A quadcopter's radio receiver, 11 × 18 × 3.5 mm, and its T antenna, a rod 132 mm long and 3 mm thick with a 9 × 5 × 4 mm hub, have to hang under the tail plate, protected from grass. The plate's flat underside is 11 mm above the ground; two M3 screws enter it from below 9.5 mm each side of the centreline and have 2 mm of length to spare for this piece, the plate ends 13 mm behind them, and two other screw heads, 3.8 mm wide, lie 9.25 mm ahead of them at 12.75 mm each side. A signal lead arrives from the front on a plug 6 mm wide, an antenna lead joins the two units, only their own few grams load it, and 1,200 are built a year.

The plate above can serve as the lid, so the holder is an open tray. It has pockets of several shapes and carries almost nothing. At this volume I print it in PA12 powder, which needs no supports and no mould.

The receiver lies ahead of the two screws and the antenna behind them, on the centreline. The pockets are 4.3 mm deep for the 4 mm hub, with 0.7 mm of play in plan for the printing tolerance. Walls are 1.2 mm and the floor 1.3 mm, so the tray hangs 5.6 mm down and stays 5.4 mm off the ground. At 14.1 mm wide it passes between the two screw heads.

A groove 3.7 mm wide lets the antenna rod out on both sides. A 6.7 mm channel runs from the open front to the antenna's hub and takes both leads. At the screws the tray thins to 2 mm ears, which is all the length they can spare, with 3.6 mm holes.

The model, in CadQuery:

```python
"""Receiver holder. A tray closed by the tail plate, whose underside is z = 0; y runs aft, and the two M3 screws lie at y = 90"""

import cadquery as cq

REAR_POST = (9.5, 90)
M3_PRINTED = 3.6
PRINT_PLAY = 0.7
MOUNT_RING = 9
RX_SIZE, RX_Y, TRAY_H, TRAY_DEEP, TRAY_WALL, TRAY_EAR, DIPOLE_Y, DIPOLE_L, DIPOLE_D = (11, 18, 3.5), 74.5, 5.6, 4.3, 1.2, 2, 98, 132, 3
DIPOLE_HUB = (9, 5, 4)


def pairs(*places):
    """Each place and its twin on the -x side."""
    return [(side * x, y) for x, y in places for side in (1, -1)]


def rounded_block(y, width, length, radius):
    return cq.Workplane("XY").moveTo(0, y).rect(width, length).extrude(-TRAY_H).edges("|Z").fillet(radius)


wide, long, high = RX_SIZE
front, back = RX_Y - (long + PRINT_PLAY) / 2 - TRAY_WALL, DIPOLE_Y + (DIPOLE_HUB[1] + PRINT_PLAY) / 2 + TRAY_WALL

ears = cq.Workplane("XY").moveTo(0, REAR_POST[1]).slot2D(2 * REAR_POST[0] + MOUNT_RING, MOUNT_RING).extrude(-TRAY_EAR)
part = (
    rounded_block(RX_Y, wide + PRINT_PLAY + 2 * TRAY_WALL, long + PRINT_PLAY + 2 * TRAY_WALL, 1.2)
    .union(rounded_block((front + back) / 2, wide + 1, back - front, 1.5))
    .union(rounded_block(DIPOLE_Y, 2 * REAR_POST[0] + 3, 2 * (back - DIPOLE_Y), 2))
    .union(ears)
    .pushPoints(pairs(REAR_POST))
    .hole(M3_PRINTED)
)
part = (
    part.moveTo(0, RX_Y)
    .rect(wide + PRINT_PLAY, long + PRINT_PLAY)
    .cutBlind(-TRAY_DEEP)
    .moveTo(0, DIPOLE_Y)
    .rect(DIPOLE_HUB[0] + PRINT_PLAY, DIPOLE_HUB[1] + PRINT_PLAY)
    .cutBlind(-TRAY_DEEP)
    .moveTo(0, DIPOLE_Y)
    .rect(DIPOLE_L, DIPOLE_D + PRINT_PLAY)
    .cutBlind(-TRAY_DEEP)
    .moveTo(0, (front + DIPOLE_Y) / 2 - 1)
    .rect(6 + PRINT_PLAY, DIPOLE_Y - front)
    .cutBlind(-TRAY_DEEP)  # way for both leads
)

result = part
```
